A gripper hangs from its lines on this upright member and turns about its lower end. Heights are from that end, mm.

1. Two ball bearings of 10 bore slide on, at 0.5 to 5.5 and 22 to 27.
2. A gear's hub is tied on at 17.9 by four dog-point screws with 2 mm points, at 45°, 135°, 225° and 315°. They carry up to 2.94 N·m and the pull below.
3. The top fitting is a socket of 10.4 bore over the last 32, with two opposed M3 screws at 461, at 90° and 270°. The socket's floor is at 470.
4. A supply lead runs up inside; its plug is 7 across the corners. At the bottom, inside, a soft hose bush 8.5 across and 4 long must be gripped.
5. Loads: 30 N pull, and 22 N sideways at 512.5.
6. At most 50 g. White, indoors. 150 a year.

Bearings and plug together call for a tube of 10 mm outside and more than 7 mm inside. Drawn 10 x 1 mm tube fits: its 8 mm bore passes the plug and squeezes the 8.5 mm bush.

The side load bends it most at the upper bearing: 22 N × 488 mm / 56.6 mm³ = 190 MPa. The dog-point holes see nearly the same, as the section there is weaker. 6061-T6 yields at about 240 MPa. At 470 mm it weighs 36 g; the same tube in steel would weigh 104 g.

Drawn tube is too full for a sliding fit, so the lowest 27.5 mm is turned to 9.96 mm, just past the upper bearing. That journal is masked when the rest is painted white.

Two cross-drillings of 2.1 mm give the four dog-point holes, and one of 3.1 mm gives the upper pair. At 2.94 N·m each dog presses on the wall with 164 N, or about 84 MPa. The lower end is eased by 0.3 mm inside and out, for the bush and the bearings.

CAD program (CadQuery, mm):

```python
"""Pole."""

import cadquery as cq

DOG_HOLE = 2.1
DOG_Z = 193.4
DOG_ANGLES = (45, 135, 225, 315)
POLE_D, POLE_WALL, POLE_BOTTOM, POLE_LENGTH, POLE_EASE = 10, 1, 175.5, 470, 0.3
JOURNAL_D, JOURNAL_LENGTH = 9.96, 27.5  # slides into the bearings
TOP_BOLT_DOWN = 9
TOP_BOLT_HOLE = 3.1

POLE_BORE = POLE_D - 2 * POLE_WALL
POLE_HOLES = [*[(DOG_Z - POLE_BOTTOM, DOG_HOLE, a) for a in DOG_ANGLES[:2]], (POLE_LENGTH - TOP_BOLT_DOWN, TOP_BOLT_HOLE, 90)]  # height, diameter, angle


part = (
    cq.Workplane("XY")
    .circle(JOURNAL_D / 2)
    .circle(POLE_BORE / 2)
    .extrude(JOURNAL_LENGTH)
    .faces("<Z")
    .edges()
    .chamfer(POLE_EASE)  # eased for the hose bush
)
part = part.union(
    cq.Workplane("XY", origin=(0, 0, JOURNAL_LENGTH))
    .circle(POLE_D / 2)
    .circle(POLE_BORE / 2)
    .extrude(POLE_LENGTH - JOURNAL_LENGTH)
)
for z, d, angle in POLE_HOLES:
    part = part.cut(
        cq.Workplane("YZ", origin=(0, 0, z))
        .circle(d / 2)
        .extrude(POLE_D, both=True)
        .rotate((0, 0, 0), (0, 0, 1), angle)
    )

result = part
```
